A model aircraft that weighs 7.4 kg loaded lands on two of these, one each side, leaning inward at 45°. Each must take 120 N of vertical load, shared by a front and a rear leg. In the skid's own plane, with x forward and u up the slope from the ground, the belly has two sockets 8.4 mm thick: one from x = −127.2 to −79.8, the other from 140.8 to 205.2. Their mouths lie at u = 83 to 101 and their floors at u = 117. M3 screws come down through the floors at x = −114, −92, 157 and 189. It stands on grass and tarmac, and 24 are needed a year.

Each leg carries 60 N at the ground, and the belly is about 66 mm inboard of that point. The leg therefore bends with 4 N m across its thin side, which calls for width at the top and little at the foot.

I make the skid as one flat U in sintered PA12, 8 mm thick. The rear leg widens from 21 mm at the bar to 47 mm at the belly, where the stress is about 11 MPa; sintered nylon breaks above 40. Above u = 24 the legs are hollow, with 1.5 mm side walls and two 1 mm webs that run down from the screw bosses. The cells are open at the top, so the powder falls out and the socket then hides the openings.

The bar is 9 mm high. Its edges are rounded to 3 mm, and 4 mm bores in the bosses take melted-in M3 inserts.

CAD program (CadQuery, mm):

```python
"""Skid."""

import cadquery as cq

WEB = 1.0
SKID_T = 8
SKID_BAR = 9
SKID_EDGE = 3
SKID_ENDS, LEG_FEET = (-152, 149), (-131, 130)  # x of the legs' outer and inner edges at the bar
LEG_TOPS = [((-127, 101), (-80, 94)), ((141, 83), (205, 94))]     # x, and length up the leg, of both edges at the belly
LEG_LENGTH = 117
LEG_SCREWS = (-114, -92, 157, 189)
LEG_WALL, LEG_SOLID, LEG_BOSS = 1.5, 24, (8, 12)    # the legs are hollow above their feet; width and depth of a screw's boss


def between(a, b, share):
    return tuple(u + (v - u) * share for u, v in zip(a, b))


def leg_room(feet, tops, screws):
    """Three cells that join at the foot and are open at the top. A web runs down from each screw's boss."""
    (wide, deep), ends = LEG_BOSS, [x for x, _ in tops]
    low = [between(foot, top, (LEG_SOLID - foot[1]) / (top[1] - foot[1]))[0] for foot, top in zip(feet, tops)]
    back, front = ([(x + way * SKID_EDGE, y) for x, y in ((low[k], LEG_SOLID), tops[k], (ends[k], LEG_LENGTH + 1))] for k, way in ((0, 1), (1, -1)))
    thick = SKID_T - 2 * LEG_WALL
    plane = cq.Workplane("XY", origin=(0, 0, -thick / 2))
    room = plane.polyline(front + back[::-1]).close().extrude(thick)
    for x, share in zip(screws, (1 / 3, 2 / 3)):
        head, foot = (x, LEG_LENGTH - deep), (low[0] + (low[1] - low[0]) * share, LEG_SOLID)
        toe = between(foot, head, 0.15)
        web = [(u + side * WEB / 2, v) for (u, v), side in ((toe, -1), (toe, 1), (head, 1), (head, -1))]
        room = room.cut(plane.polyline(web).close().extrude(thick))
        room = room.cut(plane.center(x, LEG_LENGTH).rect(wide, 2 * deep).extrude(thick))
    return room


(rear_out, rear_in), (front_in, front_out) = LEG_TOPS
outline = [(SKID_ENDS[0], 0), (SKID_ENDS[1], 0), front_out, (front_out[0], LEG_LENGTH), (front_in[0], LEG_LENGTH), front_in,
           (LEG_FEET[1], SKID_BAR), (LEG_FEET[0], SKID_BAR), rear_in, (rear_in[0], LEG_LENGTH), (rear_out[0], LEG_LENGTH), rear_out]
loop = (
    cq.Sketch()
    .face(cq.Wire.makePolygon([cq.Vector(x, y, 0) for x, y in outline], close=True))
    .vertices("<Y").fillet(12).reset()
    .vertices(cq.selectors.BoxSelector((LEG_FEET[0] - 0.1, SKID_BAR - 0.1, -1), (LEG_FEET[1] + 0.1, SKID_BAR + 0.1, 1))).fillet(8).reset()
    .vertices(cq.selectors.BoxSelector((-300, 60, -1), (300, LEG_LENGTH - 1, 1))).fillet(10).reset()
)
skid = (
    cq.Workplane("XY", origin=(0, 0, -SKID_T / 2))
    .placeSketch(loop)
    .extrude(SKID_T)
    .faces("|Z").edges("not >Y").fillet(SKID_EDGE)
)
rooms = [leg_room(((SKID_ENDS[0], 0), (LEG_FEET[0], SKID_BAR)), LEG_TOPS[0], LEG_SCREWS[:2]),
         leg_room(((LEG_FEET[1], SKID_BAR), (SKID_ENDS[1], 0)), LEG_TOPS[1], LEG_SCREWS[2:])]
for room in rooms:
    skid = skid.cut(room)
screws = (
    cq.Workplane("XZ", origin=(0, LEG_LENGTH, 0))
    .pushPoints([(x, 0) for x in LEG_SCREWS])
    .circle(4 / 2)
    .extrude(9)
)

result = skid.cut(screws)
```
